The lid of a benchtop centrifuge keeps fragments in and lets the user see whether the rotor stands. Origin: rotor axis on the deck's floor; y rearward, z up.

- Deck rim: 167.4 mm square inside at z = 6, with a 98 mm wide notch in front. A sill there, top at z = 5.7, may support the lid.
- Hinge: axis at y = 80.7, knuckles forward to y = 77.6. Its leaf lies on the lid at z = 11, with three 4 mm studs pointing down at x = 0 and ±60, y = 66.2. Their flanges are 5.5 × 0.8 mm.
- Latch collar: M18 thread at (68, -68). The lid must shift 0.7 mm on its hinge to meet the latch.
- Finger grip: a 75 mm wide channel, 5.4 mm inside, over the front edge at y = -104.
- Loads: 100 N leaning anywhere; 60 N lifting the grip while latched.
- Gaps to the rim under 1 mm.
- 70% ethanol; 1,500 a year.

Clear and tough together point to polycarbonate. The lid is flat, so it is routed from 5 mm sheet and needs no mould. That thickness fits between sill and hinge leaf with 0.3 mm to spare, and enters the grip's channel.

Leaning on the middle gives 100 N × 164 mm / 4 = 4.1 N m. Over 166 × 5 mm that is about 6 MPa, with some 2 mm of sag. Leaning on a corner, the 60 N lift against a single latch, and ethanol on the stressed sheet have to be tested. So has the lid's first duty: when a rotor bursts at its full 11,500 rpm, sheet, hinge and latch must keep the fragments in.

The 166 mm width leaves 0.7 mm to the rim at each side. The rear edge stops 0.8 mm before the knuckles. An 84 mm wide tongue passes through the notch and carries the grip. Its roots have a 3.5 mm radius, which a router can cut and which spreads the stress.

The stud holes are 5.5 mm, with recesses 7 mm wide and 1.2 mm deep for the flanges. Both leave 0.75 mm all round for setting the lid to its latch. The collar's hole is 18.2 mm.

CAD program (build123d, mm):

```python
"""Lid, drawn with its underside at z = 0, which lies 6 mm above the deck's floor.

CASE_Z, DECK_Z, HINGE_Z and LID_TOP are heights above the bench.
"""

from math import radians, tan
from build123d import *

DRAFT = 1
CASE_Z = 20
CASE_H = 191
DECK_T = 2.5
DECK_Z = CASE_Z + CASE_H + DECK_T
WELL_W = 167.2
LID_W = 166
LID_T = 5
LID_TOP = 224.5
LID_REAR = 76.8
LID_R = 2
TONGUE_W, TONGUE_Y, TONGUE_ROOT = 84, -104, 3.5
LID_HOLE, LID_RECESS, LID_RECESS_DEEP = 5.5, 7, 1.2  # loose on the studs and their flanges, so that the lid is set to its latch
LEAF_T = 1.5
PIN_D = 3
PIN_PLAY = 0.2
HINGE_Z = LID_TOP - PIN_D / 2
DECK_LEAF_R = (PIN_D + PIN_PLAY) / 2 + LEAF_T
HINGE_Y = WELL_W / 2 + (HINGE_Z - DECK_Z) * tan(radians(DRAFT)) - DECK_LEAF_R
LID_STUD_AT = 14.5
HINGE_PITCH = 60
LATCH_AT = (68, -68)
COLLAR_THREAD = 18
LID_STUDS = [(i * HINGE_PITCH, HINGE_Y - LID_STUD_AT) for i in (-1, 0, 1)]

with BuildPart() as lid:
    with BuildSketch() as outline:
        with Locations((0, LID_REAR)):
            Rectangle(LID_W, LID_REAR + LID_W / 2, align=(Align.CENTER, Align.MAX))
            Rectangle(TONGUE_W, LID_REAR - TONGUE_Y, align=(Align.CENTER, Align.MAX))
        roots = outline.vertices().group_by(Axis.Y)[1].sort_by(Axis.X)[1:3]
        fillet([v for v in outline.vertices() if v not in roots], LID_R)
        fillet(outline.vertices().sort_by_distance((0, -LID_W / 2))[:2], TONGUE_ROOT)
    extrude(amount=LID_T)
    with Locations((0, 0, LID_T)), Locations(*LID_STUDS):
        CounterBoreHole(LID_HOLE / 2, LID_RECESS / 2, LID_RECESS_DEEP)
    with Locations(LATCH_AT):
        Hole(COLLAR_THREAD / 2 + 0.1)

result = lid.part
```
